- Clamps the middle rubber lip to the front of a barn robot's scraper blade.
- Coordinates: x from the blade's middle, z up from the floor.
- Lip: 10 thick, from z 0 to 74. The part below about z 30 must stay free to flex.
- Blade: five M10 threads at x 0, ±182 and ±364, all at z 54. Bolts have 20 mm washers and are drawn up to 8 N·m only, since they clamp rubber.
- The blade's front is straight to x ±410, then swept. The top plate's underside is at z 88.
- The farmer takes it off by hand to let down or change the lip.
- Scoured by slurry and grit.
- Quantity: 400 a year.

Each bolt clamps with only about 8 / (0.2 × 0.010) = 4 kN. Under bare washers it would dent the rubber at five points and let it gape between them. A continuous strip spreads the force.

Stainless 304 stands the grit. The strip is 794 long, ending 13 mm before each bend. It reaches from z 34 to 72, so 34 mm of rubber stays free below it.

The strip is 8 mm thick, since it has to spread 4 kN a bolt. Even pressure over the 182 mm from bolt to bolt bends it with 4000 × 0.182 / 12 = 61 N·m at each bolt. Across the slot, 27.5 mm of steel is left. At 3 mm the stress would be about 1470 MPa, where 304 yields at 210, and the strip would bow in at the bolts and let the rubber gape between them. At 8 mm it is 207 MPa. That is only just under the yield, so the bolts mustn't be drawn up harder than their 8 N·m. The thick strip needs M10 × 30 bolts, 5 mm longer than the blade's present ones; they are asked of the blade's designer.

The bolt holes are slots, 10.5 high and 20.5 long. They forgive 5 mm of sideways error, and the washers still bear above and below. The strip has no other openings. Nothing else on the lip or the blade needs one, and any more would only let grit at the rubber and weaken the strip between two bolts.

It is laser-cut flat. Since the farmer handles it, the outline and the slots are broken by 0.3 on both faces.

CAD program (CadQuery, mm):

```python
"""Centre strip, drawn flat: y here is the height z above the floor, and z here runs forward from the face on the lip."""

import cadquery as cq

EDGE_BREAK = 0.3  # pieces that a hand meets and that are too long for the tumbler are brushed until their cut edges are broken this much
STRIP_T = 8  # spreads 4 kN a bolt over the rubber without yielding
LIP_H = 72
BOLT_Z = 54
STRIP_X, STRIP_Z, CENTRE_BOLTS = 397, 34, [182 * k for k in range(-2, 3)]

strip = (
    cq.Workplane("XY")
    .moveTo(0, (STRIP_Z + LIP_H) / 2)
    .rect(2 * STRIP_X, LIP_H - STRIP_Z)
    .extrude(STRIP_T)
    .edges("|Z")
    .fillet(1)
)
strip = (
    strip.pushPoints([(x, BOLT_Z) for x in CENTRE_BOLTS])
    .slot2D(10 + 10.5, 10.5)
    .cutThruAll()
)
strip = strip.faces("|Z").edges().chamfer(EDGE_BREAK)

result = strip
```
